Please close the rear of a robot's neck, the short sloping piece between column and screen. Guests at the tables see this side, so screw heads should sit below the surface.

Take the rear face of the inner steel bracket as datum, with Y up the slope from its two holes. These are 4.5 mm, at 36 mm on either side of the centreline. The bracket is 4 mm thick and 96 mm wide. The front cover meets this one 10 mm ahead of the datum, is 114 mm wide there, and has bosses on the bracket's front face for 3.5 × 16 tapping screws. They need at least 8 mm of grip.

Below, the neck comes out of a 116 mm wide cut-out in the column, whose edge lies at Y −44, 8 mm behind the datum. Above Y 32 it is hidden in the head, in an opening 116 mm wide where the covers meet, narrowing to 114 mm at 8 mm behind the datum. Nothing but hands will load it. 1,500 a year, indoors, wiped daily.

A shallow channel is enough, open at both ends for the bracket: 18 mm deep from the joint to its back, with 2.5 mm walls, moulded in PC-ABS. Its back lies 8 mm behind the bracket, which leaves room to sink the screws.

Two bosses of 11.5 mm stand on the bracket's rear face, in line with its holes. The same screws pass this cover and the bracket and bite into the front cover, so two screws hold both covers. Under each head 3 mm of plastic remains. With the 4 mm bracket that leaves 16 − 7 = 9 mm of grip. The wells are 5 mm deep, so a 2.9 mm head lies well below the surface.

The part is 84 mm long at the joint, from Y −43 to 41, so its top end is hidden in the head. Both ends lean 3 degrees and the sides 1.5 degrees, to leave the mould along the depth. The long rear edges are rounded by 6 mm, for the hands that touch them.

The part in FreeCAD (millimetres):

```python
"""Neck back. Z points forward: the bracket's rear face, the brief's datum, is Z = -26, and its holes lie at Y = 68."""

import math
import FreeCAD as App
import Part
from FreeCAD import Vector

SIDES = (1, -1)  # left, right


def pairs(*places):
    """Each place on the left, followed by its twin on the right."""
    return [(side * x, y) for x, y in places for side in SIDES]


THIN_WALL = 2.5
SHUT_DRAFT = 3  # of edges along which the cavity shuts on the core
NECK_W, NECK_L, NECK_SEAM, NECK_T, NECK_BACK_FROM = 114, 108, 16, 34, 26
NECK_SCREWS = pairs((36, 68))
BRACKET_T = 4
BRACKET_NECK = 22


def tan(degrees):
    return math.tan(math.radians(degrees))


def peg(d, z0, z1, at, draft):
    """A drafted boss or core pin, d across at z0 and narrowing towards z1; a negative draft widens it."""
    height = abs(z1 - z0)
    return Part.makeCone(d / 2, d / 2 - height * tan(draft), height, Vector(*at, z0), Vector(0, 0, z1 - z0))


def prism(points, along):
    """The polygon through the points, drawn out along the vector."""
    return Part.Face(Part.makePolygon(points + points[:1])).extrude(along)


def holes(places, d, z0=-1, z1=20):
    return [Part.makeCylinder(d / 2, z1 - z0, Vector(*at, z0)) for at in places]


def neck_width(inset, way):
    """The neck's width, narrowing from its seam to the front (1) or the back (-1)."""
    half = NECK_W / 2 - inset
    wide, narrow = half + 30 * tan(1.5), half - 50 * tan(1.5)
    z_wide, z_narrow = -NECK_SEAM - 30 * way, -NECK_SEAM + 50 * way
    section = [
        Vector(wide, -100, z_wide),
        Vector(narrow, -100, z_narrow),
        Vector(-narrow, -100, z_narrow),
        Vector(-wide, -100, z_wide),
    ]
    return prism(section, Vector(0, 250, 0))


def neck_length(start, way):
    """The length of the front (1) or the back (-1) half; its ends, in head and column, lean."""
    lean, far = 50 * tan(SHUT_DRAFT), 50 * way - NECK_SEAM
    section = [
        Vector(-70, start - 1, -NECK_SEAM),
        Vector(-70, NECK_L + 1, -NECK_SEAM),
        Vector(-70, NECK_L + 1 - lean, far),
        Vector(-70, start - 1 + lean, far),
    ]
    return prism(section, Vector(140, 0, 0))


def neck_back_body(inset=0.0):
    back = inset - NECK_T
    body = Part.makeBox(140, 130, -5 - back, Vector(-70, 0, back)).common(neck_width(inset, -1))
    edges = [e for e in body.Edges if e.BoundBox.YLength > 100 and abs(e.CenterOfMass.z - back) < 0.01]
    return body.makeFillet(6 - inset, edges)


def neck_wells(grow=0.0):
    return [peg(7.6 + grow, -NECK_T - 1, grow / 2 - BRACKET_NECK - BRACKET_T - 3, at, 2) for at in NECK_SCREWS]


neck = neck_back_body().cut(neck_back_body(THIN_WALL))
neck = neck.common(neck_length(NECK_BACK_FROM, -1))
neck = neck.multiFuse([peg(11.5, -BRACKET_NECK - BRACKET_T, 1 - NECK_T, at, -2) for at in NECK_SCREWS]).removeSplitter()
for tool in neck_wells() + holes(NECK_SCREWS, 3.9, -50):
    neck = neck.cut(tool)

result = neck.removeSplitter()
Part.show(result)
```
